A sand-filled fuse needs a conducting closure between its ceramic tube and its outer contact. Heights are measured outwards from the tube's end face.

- Tube: seat 17.86 mm across and 13 mm long, flat end face from 13.2 to 16.7 mm across, and a 12 mm bore chamfered 0.6 mm. The joint must seal.
- Outer contact: a cup of 19.0 mm bore with a 1.2 mm inside corner radius. It is forced on with about 2 kN, and its floor stops at +0.5 mm.
- Three copper tabs, 1.8 by 0.3 mm, come through from inside with their outer faces 2.8 mm from the axis. They are then folded outwards to a reach of 4.6 mm and joined to this part.
- An insulating disc, 11.2 by 0.5 mm, lies between tabs and contact, touching neither.
- Sand is poured in past the tabs.
- Loads: 10 bar inside; up to 15.8 N·m of bending from a sideways pull. Up to 75 °C.
- Quantity: 60,000 a year.

Tabs and disc must lie below the face that takes the 2 kN, so this cup has a recess in its floor. It is 1.2 mm deep: 0.3 for the tabs, 0.3 clear, 0.5 for the disc and 0.1 under the rim. Its wall slopes at 45° from 12.4 mm across, so the 11.2 mm disc centres itself. The flat ring around it has 75 mm² and rests on the tube's end, which makes 27 MPa.

The 6.5 mm hole lets the tabs through straight, and they are then folded out over its edge. Sand runs in between them.

Outside, 19.06 mm gives 0.06 mm interference in the contact. The 0.5 mm wall leaves 0.1 mm of glue line on the seat. A 1.3 mm corner clears the contact's 1.2 mm radius.

I draw it from copper in two steps, strike the recess last, and pierce the hole afterwards so that drawing can't distort it. It stays unplated for welding and glue.

The model, in CadQuery:

```python
"""Inner cap. Its flat ring lies on the barrel's end and stops the ferrule; the recess takes the tabs and the end disc.

Z = 0 is the outer face of the closed end, at +0.5 mm from the tube's end face, and Z runs inwards: height = 0.5 - Z.
"""

import cadquery as cq

FERRULE_D = 20.6
FERRULE_T = 0.8
GRIP = 0.06  # interference of a ferrule on its inner cap, 0.03 to 0.11 with plating and tolerances
CAP_L, CAP_T, CAP_R, CAP_HOLE = 13, 0.5, 1.3, 6.5  # inner cap
RECESS_D, RECESS_H = 12.4, 1.2  # in its floor, with a wall at 45 degrees
CAP_D = FERRULE_D - 2 * FERRULE_T + GRIP


def cap_form(length=CAP_L):
    """The inner cap's outside, standing on its closed end."""
    recess = cq.Workplane("XY").circle(RECESS_D / 2).extrude(RECESS_H, taper=45)
    form = cq.Workplane("XY").circle(CAP_D / 2).extrude(length).cut(recess)
    inner, outer = cq.selectors.RadiusNthSelector(0), cq.selectors.RadiusNthSelector(-1)
    form = form.edges(inner).fillet(CAP_T)
    form = form.faces("<Z").edges(outer).fillet(CAP_R)
    return form.faces("<Z").edges(inner).fillet(2 * CAP_T)


cap = (
    cap_form()
    .faces(">Z")
    .shell(-CAP_T)
    .faces("<Z")
    .workplane(origin=(0, 0, 0))
    .hole(CAP_HOLE)
)

result = cap
```
